Between a solenoid's armature and the spool of a hydraulic valve, a pin has to pass on the push; it never pulls. Measured from the pole's face, the resting spool's flat end, 6.5 mm across, lies 26.0 mm to one side, and the armature must stand 2.8 mm to the other, which is the stroke. The pin runs through a 5.5 mm hole in the magnetic pole, with oil passing round it, and is fixed in a 4.00 mm hole 8 mm deep in the armature; it moves at about 0.3 m/s up to 6,000 times an hour in oil at 70 °C, under an estimated peak of 82 N at mid-stroke, and 100,000 are wanted yearly.

The pin crosses the working gap, so a magnetic one would carry flux past it that adds no pull. I use 304 stainless, cut off and extruded on a header, then ground round, at the shoulder and to length.

The distance from the spool's end to the shoulder sets the stroke: 26.0 + 2.8 = 28.8 mm. The shoulder is pressed home on the armature, so the exact depth of the hole doesn't matter. Grinding leaves a radius in the corner beside the spigot, though, and on a hole without a countersink a radius of 0.2 mm could hold the shoulder off and lengthen the stroke by up to 0.2 mm. I therefore limit the corner's radius to 0.2 mm, and draw it at that limit, where it reaches 4.02 + 2 × 0.2 = 4.42 mm across. The armature's hole has no countersink yet; to clear the radius, it must get one of 45° to 4.5 mm across at its mouth before the pin is made, and I ask the armature's designer for it. The shoulder then carries 82 N / (π/4 × (5² - 4.5²)) = 22 MPa.

The spigot is 7 mm long, so it ends short of the hole's floor. At 4.02 mm it has 0.02 mm of interference, enough for a joint that is only pushed.

A 5 mm shank leaves a ring of π/4 × (5.5² - 5²) = 4.1 mm² in the pole's hole. The shank displaces 19.6 mm² × 0.3 m/s, so the oil passes at about 1.4 m/s. Both ends have 0.5 mm chamfers.

The model, in FreeCAD:

```python
"""Push pin, along x from its end at the spool (x = 0) toward the armature.

POLE_FACE, ARMATURE_X and PIN_X are measured outward from the valve body's end face, not from the pole's face.
"""

import FreeCAD as App
import Part
from FreeCAD import Vector

CHAMFER = 0.5
BODY_L = 69
END = BODY_L / 2
STROKE = 2.8
SPOOL_L = 59
POLE_FACE = 21
ARMATURE_X = POLE_FACE + STROKE
PIN_D = 5
SPIGOT_D = 4
SPIGOT_L = 7
PIN_PRESS = 0.02
CORNER_R = 0.2  # the most that grinding may leave beside the spigot; the armature's hole needs a 45° countersink to 4.5 to clear it
PIN_X = SPOOL_L / 2 - END
PIN_L = ARMATURE_X - PIN_X  # to the shoulder, which is pressed home on the armature and so sets the stroke

X = Vector(1, 0, 0)

pin = Part.makeCylinder(PIN_D / 2, PIN_L, Vector(0, 0, 0), X)
spigot = Part.makeCylinder((SPIGOT_D + PIN_PRESS) / 2, SPIGOT_L, Vector(PIN_L, 0, 0), X)
pin = pin.fuse(spigot).removeSplitter()

# The corner beside the spigot is the shorter of the shoulder's two edges
corner = min((e for e in pin.Edges if abs(e.CenterOfMass.x - PIN_L) < 0.01), key=lambda e: e.Length)
pin = pin.makeFillet(CORNER_R, [corner])

# The rims of the two end faces
rims = [e for e in pin.Edges
        if e.CenterOfMass.x < 0.01 or e.CenterOfMass.x > PIN_L + SPIGOT_L - 0.01]
pin = pin.makeChamfer(CHAMFER, rims)

result = pin
Part.show(result)
```
